A drone's folding propeller has two blades that swing on posts under its hub. This part closes the hub from below and keeps the blades on.
- Datum: the rotor's axis. Two posts, 6 mm in diameter with M3 threads, stand 20 mm to either side; their ends are level with the hub's middle bar.
- A 12 mm wave washer on each post needs a flat face and presses on it with 32 N.
- Two M3 screws, 10 mm from the axis and square to the line of posts, pass through this part and the hub into the motor.
- Trim washers, 7 mm wide, go under the post screws for balancing, on an arbor ground just under 8 mm.
- Up to 4,700 rpm, in rain.
- 240 a year.

Lift presses the blades up against the hub, so this part backs the washers' 32 N each and steadies the blade roots, which lift also tries to tip. It is a flat plate 1.5 mm thick, held by four screws, and its low mass helps at 4,700 rpm.

Its outline is symmetrical, so it adds no imbalance of its own when centred: a 14 mm radius round the axis, tapering to 9 mm round each post, 58 mm long in all. The ends back the 12 mm washers fully. Four 3.4 mm holes pass the M3 screws, and the 8 mm hole in the middle takes the arbor, so the propeller is balanced with the plate on. The screw holes alone would let the plate, at 4.7 g, sit 0.2 mm off the axis: 0.9 g mm, which the trim washers can correct only along the line of posts. So the post screws are tightened with the arbor in place.

Being flat, it is cut by laser from 7075 sheet, tumbled to take off the burr, and anodised against rain. A laser holds a hole only to about 0.1 mm, too coarse for the arbor, so the middle hole is cut at 7.7 mm and reamed to 8.03 mm before anodising, which narrows it by about 0.01 mm.

CAD program (FreeCAD, mm):

```python
"""Hub plate."""

import math
import FreeCAD as App
import Part
from FreeCAD import Vector

SHAFT_D = 8
PIVOT = 20
HUB_R = 14
HUB_END_R = 9
HUB_SCREW = 10
PLATE_THICK = 1.5
CLEAR = {2: 2.4, 2.5: 2.9, 3: 3.4, 4: 4.5}


def holes(points, d, depth):
    return [Part.makeCylinder(d / 2, depth, Vector(x, y, 0)) for x, y in points]


HUB_SCREWS, POSTS = [(0, HUB_SCREW), (0, -HUB_SCREW)], [(PIVOT, 0), (-PIVOT, 0)]


def hub_plan():
    slope = math.asin((HUB_R - HUB_END_R) / PIVOT)
    ax, ay = HUB_R * math.sin(slope), HUB_R * math.cos(slope)
    bx, by = PIVOT + HUB_END_R * math.sin(slope), HUB_END_R * math.cos(slope)
    end = PIVOT + HUB_END_R
    edges = [
        Part.Arc(Vector(bx, -by, 0), Vector(end, 0, 0), Vector(bx, by, 0)),
        Part.LineSegment(Vector(bx, by, 0), Vector(ax, ay, 0)),
        Part.Arc(Vector(ax, ay, 0), Vector(0, HUB_R, 0), Vector(-ax, ay, 0)),
        Part.LineSegment(Vector(-ax, ay, 0), Vector(-bx, by, 0)),
        Part.Arc(Vector(-bx, by, 0), Vector(-end, 0, 0), Vector(-bx, -by, 0)),
        Part.LineSegment(Vector(-bx, -by, 0), Vector(-ax, -ay, 0)),
        Part.Arc(Vector(-ax, -ay, 0), Vector(0, -HUB_R, 0), Vector(ax, -ay, 0)),
        Part.LineSegment(Vector(ax, -ay, 0), Vector(bx, -by, 0)),
    ]
    return Part.Face(Part.Wire([e.toShape() for e in edges]))


plate = hub_plan().extrude(Vector(0, 0, PLATE_THICK))
plate = plate.cut(holes(POSTS + HUB_SCREWS, CLEAR[3], PLATE_THICK))
plate = plate.cut(holes([(0, 0)], SHAFT_D, PLATE_THICK))

result = plate
Part.show(result)
```
